Close the top of a robot's arm link, so that belt dust stays inside and a fitter can still get at the belt tensioner. There are two links per robot, so 600 a year.

The datum is the shoulder axis at the link's rim, with x towards the elbow at x = 165. The rim's outline is a 70 mm radius round the shoulder, parallel sides at y = ±70 to x = 105, then a taper to a 40 mm radius round the elbow. The rim ends at x = 151, and 43.2 mm short of the elbow axis. A collar 84 mm in diameter stands up there. M2.5 threads are at (−64, 0), (83, ±64) and (143, ±47).

Everything inside stays 0.5 mm or more below the rim. The next link sweeps across 4.5 mm above it, and screw heads under that link, 97 and 201 mm from the elbow axis, pass 3.1 mm above it. The load is a hand at most, in cleanroom air.

Nothing inside reaches the rim, so a flat sheet is enough: 5052, 1.5 mm thick, laser-cut to the link's outline. With the 1.4 mm heads of the M2.5 button screws it stands 2.9 mm high, which leaves 1.6 mm under the sweeping link. That link's screw heads pass 1.6 mm over the sheet, on other radii than the lid's own.

At the elbow the sheet stops at x = 151 with the rim and is cut back to a 42.5 mm radius, 0.5 mm clear of the collar. The collar can then stay on when the lid comes off for the tensioner. Five 2.9 mm holes match the threads.

The sheet is long and limp, and would bend in a tumbler. Its edges are therefore broken on the mill, because fitters handle it at every belt adjustment.

The part in CadQuery (millimetres):

```python
"""First lid."""

import math
import cadquery as cq

CLEAR = {2: 2.4, 2.5: 2.9, 3: 3.4, 4: 4.5, 5: 5.5, 6: 6.6}
LINK, LID_T, END_R = 165, 1.5, 40
FIRST_R = 70
FIRST_STRAIGHT = 105
FIRST_NOTCH = 14
FIRST_LID_SCREWS = [(-64, 0), (83, -64), (83, 64), (143, -47), (143, 47)]
COLLAR_D = 84


def polar(r, angle, centre=(0, 0)):
    return centre[0] + r * math.cos(math.radians(angle)), centre[1] + r * math.sin(math.radians(angle))


ELBOW = (LINK, 0)


def first_outline():
    run = LINK - FIRST_STRAIGHT
    # The outward direction of the slanted straight that meets the end round
    way = math.degrees(math.atan2(FIRST_R, run) - math.asin(END_R / math.hypot(run, FIRST_R))) - 90
    return (
        cq.Workplane("XY")
        .moveTo(0, -FIRST_R)
        .lineTo(FIRST_STRAIGHT, -FIRST_R)
        .lineTo(*polar(END_R, way, ELBOW))
        .threePointArc((LINK + END_R, 0), polar(END_R, -way, ELBOW))
        .lineTo(FIRST_STRAIGHT, FIRST_R)
        .lineTo(0, FIRST_R)
        .threePointArc((-FIRST_R, 0), (0, -FIRST_R))
        .close()
    )


def collar_room(notch, r):
    beyond = (
        cq.Workplane("XY")
        .box(LINK, LINK, LID_T, centered=(False, True, False))
        .translate((LINK - notch, 0, 0))
    )
    return cq.Workplane("XY").moveTo(*ELBOW).circle(r).extrude(LID_T).union(beyond)


outline = first_outline()
notch = FIRST_NOTCH
screws = FIRST_LID_SCREWS

lid = (
    outline.extrude(LID_T)
    .cut(collar_room(notch, COLLAR_D / 2 + 0.5))
    .faces(">Z")
    .workplane(origin=(0, 0, LID_T))
    .pushPoints(screws)
    .hole(CLEAR[2.5])
)

result = lid
```
